Two snip blades, each 6 mm thick at the joint, turn on this bolt. Counting down from the top face of the upper blade: that blade has an 8.0 mm reamed hole and must turn freely, the lower blade is tapped M8 × 1, with a 90° countersink 9.6 mm wide where it meets the upper blade, to take the run-out of the bolt's thread, and below it a 6.8 mm high M8 × 1 nut jams the setting. A disc spring, 12.5 mm outside, 8.4 mm bore and 0.4 mm thick, lies on the upper blade and must be pressed to within 0.03 mm of flat, where it gives 200 N. The hardest squeeze with the cut at the throat loads the joint sideways with about 9 kN. Fitters adjust it with an ordinary spanner, outdoors, and we need 100,000 a year.

The upper blade should turn on a smooth bearing, so the plain 7.9 mm shank is 6.4 mm long, the blade plus the flat disc. It ends at the cutting plane, and the M8 × 1 thread starts just beyond it for the lower blade and nut. The 1 mm pitch makes the setting easy: 0.03 mm is about 10° of turn.

Under the head the bolt is 21 mm long, enough to pass right through the nut. The hexagon is 11 mm across flats and 4.5 mm high. It covers the disc's inner edge and becomes a solid stop when a heavy cut flattens the disc.

I have it cold headed in 23MnB4, trimmed, thread-rolled, hardened to 34 HRC and blackened. Even on the thread's root, about 36 mm², 9 kN gives only 250 MPa in shear. A small radius under the head avoids a sharp corner.

The model, in FreeCAD:

```python
"""Blade bolt. Plain shank right through the disc spring and the upper blade, ISO M8 x 1 thread for the lower blade and the nut.

Z = 0 is the underside of the head, 0.43 mm above the upper blade's top face once the bolt is set; the shank points down, to -Z.
"""

import math

import FreeCAD as App
import Part
from FreeCAD import Vector

BOSS_T = 6
BOLT_D = 8
BOLT_AF, BOLT_HEAD_H = 11, 4.5
BOLT_L, BOLT_SHANK_D, BOLT_CONE = 21, 7.9, 0.5
DISC_T = 0.4
BOLT_SHANK = BOSS_T + DISC_T

r = 0.6 * BOLT_AF
fillet_r = 0.2

# Half profile in the YZ plane: the seam falls on the middle of a flat
shank = Part.makePolygon([
    Vector(0, 0, -BOLT_L),
    Vector(0, BOLT_D / 2 - 0.4, -BOLT_L),
    Vector(0, BOLT_D / 2, 0.6 - BOLT_L),
    Vector(0, BOLT_D / 2, -BOLT_SHANK - BOLT_CONE),
    Vector(0, BOLT_SHANK_D / 2, -BOLT_SHANK),
    Vector(0, BOLT_SHANK_D / 2, -fillet_r),
])
fillet = Part.Arc(
    Vector(0, BOLT_SHANK_D / 2, -fillet_r),
    Vector(
        0,
        BOLT_SHANK_D / 2 + fillet_r * (1 - math.cos(math.pi / 4)),
        -fillet_r * (1 - math.sin(math.pi / 4)),
    ),
    Vector(0, BOLT_SHANK_D / 2 + fillet_r, 0),
).toShape()
head = Part.makePolygon([
    Vector(0, BOLT_SHANK_D / 2 + fillet_r, 0),
    Vector(0, r, 0),
    Vector(0, r, BOLT_HEAD_H - 0.6),
    Vector(0, BOLT_AF / 2, BOLT_HEAD_H),
    Vector(0, 0, BOLT_HEAD_H),
    Vector(0, 0, -BOLT_L),
])
profile = Part.Wire(shank.Edges + [fillet] + head.Edges)
bolt = Part.Face(profile).revolve(Vector(0, 0, 0), Vector(0, 0, 1), 360)

corner_r = BOLT_AF / 2 / math.cos(math.pi / 6)
corners = [
    Vector(corner_r * math.cos(i * math.pi / 3), corner_r * math.sin(i * math.pi / 3), -BOLT_L)
    for i in range(6)
]
hexagon = Part.Face(Part.makePolygon(corners + corners[:1])).extrude(Vector(0, 0, 2 * BOLT_L))

result = bolt.common(hexagon).removeSplitter()
Part.show(result)
```
